Design the cylinder for one rodless piston that moves a magnet 25 mm by air at up to 6 bar. Three stand in a row at 40.5 mm pitch, so 1,800 are needed a year.

Datum is the cylinder's axis. The piston head is 7.4 mm high, for a 28 mm bore; its O-ring measures 28.7 mm outside before it enters. A plate closes each end with a spigot 27.92 mm round and 2.8 high, carrying an O-ring 27.5 × 1 and stop pads 0.5 proud. M4 screws run from plate to plate on a 29 mm square.

Flat position switches, under 3.6 mm high, slide in along the cylinder. They need a T-slot 5.5 mm at the mouth and 6.5 inside, with a 1 mm lip, centred 3.35 mm off the axis. Temperature is 5 to 70 °C, in oil mist.

Length follows from the stack: 25 + 7.4 + 2 × (2.8 + 0.5) = 39 mm. At 1,800 a year that is 70 m of bar, and the switch slots would be slow to mill. An own extrusion in 6063 brings them ready made. It is sawn, faced, bored and anodised.

The section is 39.6 mm square, which leaves 0.9 mm between neighbours. Each slot has a curved floor at 16.2 mm radius, so it is at least 3.6 mm deep and keeps 2.2 mm of wall to the bore. Slots repeat on all four sides, so the barrel fits at any quarter turn. Four round voids even out the walls.

At each end a recess of 29.5 × 1.2 mm takes the O-ring, squeezed to 0.79 mm over the spigot. From there a cone at 30 degrees to the axis leads from 29 mm into the bore. It starts outside the piston's O-ring, so the edge does not cut it.

The part in FreeCAD (millimetres):

```python
"""Barrel. A length of slotted extrusion, bored, with an O-ring recess and a lead-in cone at each end."""

import math
import FreeCAD as App
import Part
from FreeCAD import Vector

BARREL_H = 39
LEAD_IN = 0.3
TIE_SQUARE = 29
TIE_CLEAR = 4.5
BARREL_W, BARREL_R = 39.6, 6.5
SLOT_X, SLOT_OPENING, SLOT_W, SLOT_LIP, SLOT_FLOOR_R, SLOT_FILLET = 3.35, 5.5, 6.5, 1, 16.2, 0.4
FLUTE_X, FLUTE_R, FLUTE_DEPTH = 12.3, 1, 0.4
VOID_AT, VOID_D = (-8.3, 16.2), 4  # evens out the walls
BORE = 28
RECESS_D, RECESS_H = 29.5, 1.2  # for the barrel's O-rings
MOUTH_D, SEAL_LEAD = 29, 30  # the cone into the bore starts outside the piston's O-ring
MOUTH_H = (MOUTH_D - BORE) / 2 / math.tan(math.radians(SEAL_LEAD))


def square(side):
    return [(x * side / 2, y * side / 2) for x, y in ((1, 1), (-1, 1), (-1, -1), (1, -1))]


def upright_edges(shape):
    return [e for e in shape.Edges if e.BoundBox.ZLength > BARREL_H / 2]


def rod(r, x, y):
    return Part.makeCylinder(r, BARREL_H, Vector(x, y, 0))


half = BARREL_W / 2

# T-slot, open to +y
slot = Part.makeBox(SLOT_W, half / 2, BARREL_H, Vector(SLOT_X - SLOT_W / 2, half / 2 - SLOT_LIP, 0))
slot = slot.cut(rod(SLOT_FLOOR_R, 0, 0))
slot = slot.makeFillet(SLOT_FILLET, upright_edges(slot))
opening = Part.makeBox(SLOT_OPENING, 4 * SLOT_LIP, BARREL_H,
                       Vector(SLOT_X - SLOT_OPENING / 2, half - 2 * SLOT_LIP, 0))
slot = slot.fuse(opening).removeSplitter()

# everything that repeats on the four sides
side = [slot, rod(VOID_D / 2, *VOID_AT)]
side += [rod(FLUTE_R, x, half + FLUTE_R - FLUTE_DEPTH) for x in (-FLUTE_X, FLUTE_X)]
cuts = [s.rotated(Vector(0, 0, 0), Vector(0, 0, 1), 90 * i) for i in range(4) for s in side]
cuts += [rod(TIE_CLEAR / 2, x, y) for x, y in square(TIE_SQUARE)]

# bore, with the recess and cones of both ends, as (radius, height)
slope = math.tan(math.radians(SEAL_LEAD))
end = [
    (RECESS_D / 2 + LEAD_IN * slope, 0),
    (RECESS_D / 2, LEAD_IN),
    (RECESS_D / 2, RECESS_H),
    (MOUTH_D / 2, RECESS_H),
    (BORE / 2, RECESS_H + MOUTH_H),
]
outline = [(0, 0)] + end + [(r, BARREL_H - z) for r, z in reversed(end)] + [(0, BARREL_H), (0, 0)]
section = Part.Face(Part.makePolygon([Vector(r, 0, z) for r, z in outline]))
cuts.append(section.revolve(Vector(0, 0, 0), Vector(0, 0, 1), 360))

barrel = Part.makeBox(BARREL_W, BARREL_W, BARREL_H, Vector(-half, -half, 0))
barrel = barrel.makeFillet(BARREL_R, upright_edges(barrel))
barrel = barrel.cut(cuts)

result = barrel
Part.show(result)
```
